A cable chain runs beside the bed of a router and is pulled along by the travelling gantry. This part holds the chain's moving end to the gantry's side plate.

Datum: the side plate's outer face, at the level of the chain end's seat. Out is away from the machine.
- Side plate: two M6 threads, 109 mm up, 16 mm to each side. The plate's lower edge is 92 mm up, so nothing lies behind the part below that.
- Chain end: it hangs from a level seat and is held by two M5 screws that come from below, 45.5 and 155.5 mm out.
- Room: an adjustable gearbox plate begins 140 mm up.
- Load: 100 N down from chain and cables, centred 100 mm out, and 100 N along the travel when the gantry accelerates.
- Wood dust, constant reversals. Quantity: 120 a year.

The chain's seat lies below the side plate and out to one side, which calls for an angle. I fold it from 5 mm S235, 60 mm wide: an upright leg 121 mm high against the plate, and a level leg 167.5 mm long above the chain end. One bend replaces a weld.

The upright leg hangs free below the plate's edge, so it must carry the moment itself. 100 N x 100 mm is 10 N m; over 60 x 5 mm that gives 10,000 / 250 = 40 MPa, low enough for constant reversals.

Two M6 screws, 32 mm apart, also resist the pull along the travel, which turns the bracket two ways. Acting 100 mm out, it gives 100 x 100 / 32 = 313 N along the screws, in at one and out at the other. Acting 109 mm below the screws, it gives another 100 x 109 / 32 = 341 N across each of them. The leg ends 12 mm above them, 19 mm short of the gearbox plate.

The level leg is tapped M5 through its full thickness, so the chain's screws need no nuts on top.

The part in FreeCAD (millimetres):

```python
"""Tow bracket."""

import FreeCAD as App
import Part
from FreeCAD import Vector

UP = Vector(0, 0, 1)
FAR = Vector(0, 1, 0)


def both(*values):
    return sorted(sign * v for v in values for sign in (-1, 1))


def grid(xs, ys):
    return [(x, y) for x in xs for y in ys]


BRACKET = 5
GRIND = 0.5
PLATE = 15 - GRIND
PAD = 10
SEAT_T = 5
CLEARANCE = {3: 3.4, 4: 4.5, 5: 5.5, 6: 6.6, 8: 9, 10: 11, 12: 13.5}
BED_Y = 705
RAIL_25 = dict(w=23, h=22, waist=16.6, screw=6, hole=7, head=11, sink=9, top=40, gap=5.5, wide=48, long=84, steel=58, square=35, deep=8, nipple=33)
DRIVE_RISE = RAIL_25["top"] + PLATE
Y_SEAT = BED_Y + PAD + SEAT_T
SIDE_PLATE_Y = Y_SEAT + DRIVE_RISE  # its outer face
CHAIN_SCREW_YS = both(55)
Y_CHAIN_Y = 875
Y_CHAIN_TOP = 373
TOW_W, TOW_SCREWS = 60, grid(both(16), [482])


def holes(shape, points, d, depth, up):
    return shape.cut([Part.makeCylinder(d / 2, depth, p, -up) for p in points])


def bend(shape, y, z, radius):
    """Round the edge along x that passes through y, z."""
    edges = [
        e for e in shape.Edges
        if e.CenterOfMass.distanceToPoint(Vector(0, y, z)) < 1e-4
    ]
    return shape.makeFillet(radius, edges)


height = TOW_SCREWS[0][1] + 12 - Y_CHAIN_TOP
length = Y_CHAIN_Y + CHAIN_SCREW_YS[1] + 12 - SIDE_PLATE_Y
line = [
    (0, height),
    (0, 0),
    (length, 0),
    (length, BRACKET),
    (BRACKET, BRACKET),
    (BRACKET, height),
]
points = [Vector(-TOW_W / 2, y, z) for y, z in line]
section = Part.Face(Part.makePolygon(points + points[:1]))
part = section.extrude(Vector(TOW_W, 0, 0))

# bent with an inside radius of the sheet's thickness
part = bend(part, BRACKET, BRACKET, BRACKET)
part = bend(part, 0, 0, 2 * BRACKET)

tow_points = [Vector(x, BRACKET, z - Y_CHAIN_TOP) for x, z in TOW_SCREWS]
part = holes(part, tow_points, CLEARANCE[6], BRACKET, FAR)
chain_points = [Vector(x, Y_CHAIN_Y - SIDE_PLATE_Y + y, BRACKET) for x, y in grid([0], CHAIN_SCREW_YS)]
part = holes(part, chain_points, 5, BRACKET, UP)

result = part
Part.show(result)
```
